A cryotube's cap needs a part that gives gloved fingers their grip and seals the tube's rim. Measure heights from its underside.

It surrounds a hard HDPE body: a Ø10.5 collar up to 1.0, a Ø11.8 flange from 1.0 to 1.3, a cone to Ø10.6 at 1.9, then a hub with 0.5° of draft up to 7.0. The hub has six flutes of 1 mm radius, 0.3 deep, every 60°. The two must never come apart.

Below, the tube's rim presses in by 0.2 mm in use and 0.3 at the stop; its flat runs from Ø11.0 to Ø11.8. On top, a colour disc needs a recess Ø8.7 and 0.5 deep, down to the hub.

Fingers apply 80 N·mm, at most 150. The head must stay within the tube's Ø12.6. It seals 95 kPa, sees −196 to 121 °C, and touches the sample if the tube is inverted. Yearly need: 3,000,000.

Grip and gasket both want a soft material, so one TPE moulding of 45 Shore A does both. It is injected over the hard body as a second shot: it bonds, fills the flutes and wraps the flange, and there is nothing to assemble.

Under the flange it is 1 mm thick. The rim's 0.2 mm is then a 20% squeeze, and 30% at the stop.

Around the hub the wall is about 0.8 mm, at Ø12.2 outside. A band, Ø12.5 and 1.5 high, carries the material past the flange's edge, where only 0.34 mm is left, and between the pads 0.30 mm aslant to the inner corner at the band's top; that is the thinnest place to fill.

Four arched pads, 5.4 wide, rise from the band to 5.5 and stand about 0.12 mm proud. They run open into the band, and both narrow upwards, so they draw with the parting line at the underside's outer edge, 0.35 mm outside the rim's flat. At Ø12.5, 80 N·mm takes 6.4 N from each of two fingers.

The model, in CadQuery:

```python
"""Seal sleeve."""

import math
import cadquery as cq

LAND_D = 11.8
SEAT_ANGLE = 30
ROOT_D = 9.5
HEAD_H, PLUG_L = 7.5, 7.6
COLLAR_D, COLLAR_L = 10.5, 1.7  # centres the cap in the mouth
FLANGE_D, FLANGE_LAND, FLANGE_CONE = LAND_D, 0.3, 0.6  # backs the gasket over the whole flat of the tube's rim
HUB_D = 10.6
FLUTE_R, FLUTE_DEPTH = 1.0, 0.3  # key the sleeve
DRAFT, CORNER_R = 0.5, 0.4
LOBES = 6
RECESS_D, RECESS_DEPTH = 8.7, 0.5
GRIP_D, GRIP_EDGE_R = 12.2, 0.4
BAND_D, BAND_H = 12.5, 1.5
PADS, PAD_W, PAD_TOP = 4, 5.4, 5.5
GASKET_T = 1.0
HUB_TOP = HEAD_H - RECESS_DEPTH
FLANGE_TOP = GASKET_T + FLANGE_LAND + FLANGE_CONE


def slope(from_d, to_d, angle):
    """Height that a cone at this angle to the level gains between two diameters."""
    return (from_d - to_d) / 2 * math.tan(math.radians(angle))


def make_cap_blank():
    """The cap body before thread, socket and hollow."""
    profile = (
        cq.Sketch()
        .polygon(
            [
                (0, -PLUG_L),
                (ROOT_D / 2, -PLUG_L),
                (ROOT_D / 2, -COLLAR_L - slope(COLLAR_D, ROOT_D, SEAT_ANGLE)),
                (COLLAR_D / 2, -COLLAR_L),
                (COLLAR_D / 2, GASKET_T),
                (FLANGE_D / 2, GASKET_T),
                (FLANGE_D / 2, GASKET_T + FLANGE_LAND),
                (HUB_D / 2, FLANGE_TOP),
                (0, FLANGE_TOP),
                (0, -PLUG_L),
            ]
        )
        .vertices(
            cq.selectors.NearestToPointSelector((COLLAR_D / 2, GASKET_T, 0))
            + cq.selectors.NearestToPointSelector((ROOT_D / 2, -COLLAR_L, 0))
        )
        .fillet(CORNER_R / 2)
    )
    body = cq.Workplane("XZ").placeSketch(profile).revolve(360, (0, 0, 0), (0, 1, 0))

    # Hub with its six flutes
    hub_plane = cq.Workplane("XY", origin=(0, 0, FLANGE_TOP))
    flutes = (
        hub_plane.polarArray(HUB_D / 2 - FLUTE_DEPTH + FLUTE_R, 90, 360, LOBES)
        .circle(FLUTE_R)
        .extrude(HUB_TOP - FLANGE_TOP, taper=-DRAFT)
    )
    hub = hub_plane.circle(HUB_D / 2).extrude(HUB_TOP - FLANGE_TOP, taper=DRAFT).cut(flutes)
    return body.union(hub)


lean = HEAD_H * math.tan(math.radians(DRAFT))

# Band, rising into four arched finger pads
pad = (
    cq.Workplane("XZ")
    .workplane(offset=BAND_D / 4)
    .moveTo(-PAD_W / 2, 0)
    .lineTo(PAD_W / 2, 0)
    .lineTo(PAD_W / 2, PAD_TOP - PAD_W / 2)
    .threePointArc((0, PAD_TOP), (-PAD_W / 2, PAD_TOP - PAD_W / 2))
    .close()
    .extrude(BAND_D)
)
pads = cq.Workplane("XY").circle(BAND_D).extrude(BAND_H)
for k in range(PADS):
    pads = pads.union(pad.rotate((0, 0, 0), (0, 0, 1), k * 360 / PADS))
pads = pads.intersect(cq.Workplane("XY").circle(BAND_D / 2).extrude(HEAD_H, taper=DRAFT))

sleeve = (
    cq.Workplane("XY")
    .circle((GRIP_D + lean) / 2)
    .extrude(HEAD_H, taper=DRAFT)
    .faces(">Z")
    .edges()
    .fillet(GRIP_EDGE_R)
    .union(pads)
    .faces(">Z")
    .workplane(origin=(0, 0, HEAD_H))
    .hole(RECESS_D, RECESS_DEPTH)
    .cut(make_cap_blank())
)

result = sleeve
```
